In a drone's outrunner motor this shaft joins the turning bell and propeller to two ball bearings. Heights are from the motor's mounting face. The bearings have 5 mm bores and inner rings 6.9 mm across, and lie at 1.5 to 6.5 mm and 17.5 to 22.5 mm. The bell's 5 mm bore runs from 25.3 to 30.5 mm and must stay fixed to the shaft. Above it come a propeller hub 8 mm thick with a 5.1 mm bore, and an M5 lock nut 7.1 mm high. Below the lower bearing, an M3 x 6 screw and a 0.5 mm washer squeeze a rubber ring of 1 mm cord by a fifth. Propeller thrust pulls upward with 36 N at 13,200 rpm. Owners pull the rotor out to clean it, so no press force may pass through the balls. Yearly need: 20,000.

One end must slide and the other must grip, on nearly the same diameter. I turn the shaft from 42CrMo4, harden it, and grind the two fits. The journal is 4.99 mm and slips through both bearings by hand. The bell's seat is 5.03 mm, a press fit in its 5 mm bore.

Between them a collar from 22.5 to 25.3 mm rests on the upper inner ring, and the propeller nut draws the bell down on it. At 6.8 mm across it stays within that ring's 6.9 mm, clear of the shield.

The lower end stops at 0.7 mm. The washer seats on it and leaves 0.8 mm for the 1 mm rubber ring, which is the squeeze asked for. The M3 thread is 6.5 mm deep, for 5.5 mm of screw. The top ends at 46.5 mm, 0.9 mm above the nut, so the nut's locking insert is fully engaged.

The model, in build123d:

```python
"""Motor shaft. The collar lies between the upper bearing and the bell; the propeller nut draws the bell down on it."""

from build123d import *

M3 = 3
M3_CORE = 2.5
STATOR_Z = 7.5
STATOR_H = 15
STATOR_TOP = STATOR_Z + STATOR_H
BEARING_BORE = 5
JOURNAL_D = BEARING_BORE - 0.01
BELL_FLOOR = 25.3
SEAT_Z = 30.5
SHAFT_D, SHAFT_SEAT_D, COLLAR_D = 5, 5.03, 6.8
SHAFT_Z = 0.7
SHAFT_TOP = 46.5
SHAFT_TAP = 6.5
SHAFT_DRILL = 8.5


def outline(points, radius=0):
    """A polygon with rounded corners."""
    anticlockwise = sum(a[0] * b[1] - b[0] * a[1] for a, b in zip(points, [*points[1:], points[0]])) > 0
    with BuildSketch() as shape:
        Polygon(*(points if anticlockwise else points[::-1]), align=None)
        if radius:
            fillet(shape.vertices(), radius)
    return shape.sketch


section = [(0, SHAFT_Z + SHAFT_DRILL + 0.75), (M3_CORE / 2, SHAFT_Z + SHAFT_DRILL), (M3_CORE / 2, SHAFT_Z + SHAFT_TAP), (M3 / 2, SHAFT_Z + SHAFT_TAP),
           (M3 / 2, SHAFT_Z), (JOURNAL_D / 2 - 0.3, SHAFT_Z), (JOURNAL_D / 2, SHAFT_Z + 0.3), (JOURNAL_D / 2, STATOR_TOP), (COLLAR_D / 2, STATOR_TOP),
           (COLLAR_D / 2, BELL_FLOOR), (SHAFT_SEAT_D / 2, BELL_FLOOR), (SHAFT_SEAT_D / 2, SEAT_Z), (SHAFT_D / 2, SEAT_Z),
           (SHAFT_D / 2, SHAFT_TOP - 0.6), (SHAFT_D / 2 - 0.6, SHAFT_TOP), (0, SHAFT_TOP)]
with BuildPart() as shaft:
    revolve(Plane.XZ * outline(section), Axis.Z)

result = shaft.part
```
